When a robot arm overruns its range, a steel dog runs along a groove and must be stopped at the end by a cheap piece that one blow may use up. The groove is 17 mm wide and at least 14 mm deep, with a flat end wall whose corners have a 4.5 mm radius. An M3 thread in its floor sits on the centre line, 6 mm from the end wall. The dog strikes with a flat face. The worst blow brings 175 J, and the dog has 12 mm of free travel after first contact. Until a blow, nothing may stand out of the groove. Grease and oil mist get in. Each arm has four such places, so 1,200 are needed a year, plus spares that a college technician can fit.

175 J over 12 mm means a mean force of at least 14.6 kN. Rubber of this size would bottom out long before that. Acetal yields at roughly 90 MPa and keeps absorbing energy as it flattens, and oil doesn't harm it.

A section of 14 × 12 mm gives 168 × 90 = 15 kN, or 180 J over the stroke even if it doesn't stiffen. The length of 32 mm keeps the crush to 12/32, about 38%. The block is 3 mm narrower than the groove, so it has room to swell. After about 9 mm of crush it fills the groove, and the rest bulges out of the open side. A real blow is still to be tested.

The 3.4 mm hole is 6 mm from the fixed end. At full stroke the dog stops 11 mm short of the screw's head. A button head on the 12 mm thickness stays just under the groove's edge.

The outline, with 3 mm corners, is laser-cut from 12 mm sheet, and the hole is drilled in a jig.

CAD program (CadQuery, mm):

```python
"""Stop buffer. The origin is in the middle of its underside, which lies on the groove's floor; the groove's end wall is at y = 16."""

import cadquery as cq

CLEARANCE = {3: 3.4, 4: 4.5, 5: 5.5, 6: 6.6, 8: 9, 10: 11, 16: 18}

BUFFER = (14, 32, 12)
BUFFER_CORNER = 3
BUFFER_SCREW = (0, 10)

result = (
    cq.Workplane("XY")
    .box(*BUFFER, centered=(True, True, False))
    .edges("|Z")
    .fillet(BUFFER_CORNER)
    .faces(">Z")
    .workplane(origin=(0, 0, BUFFER[2]))
    .pushPoints([BUFFER_SCREW])
    .hole(CLEARANCE[3])
)
```
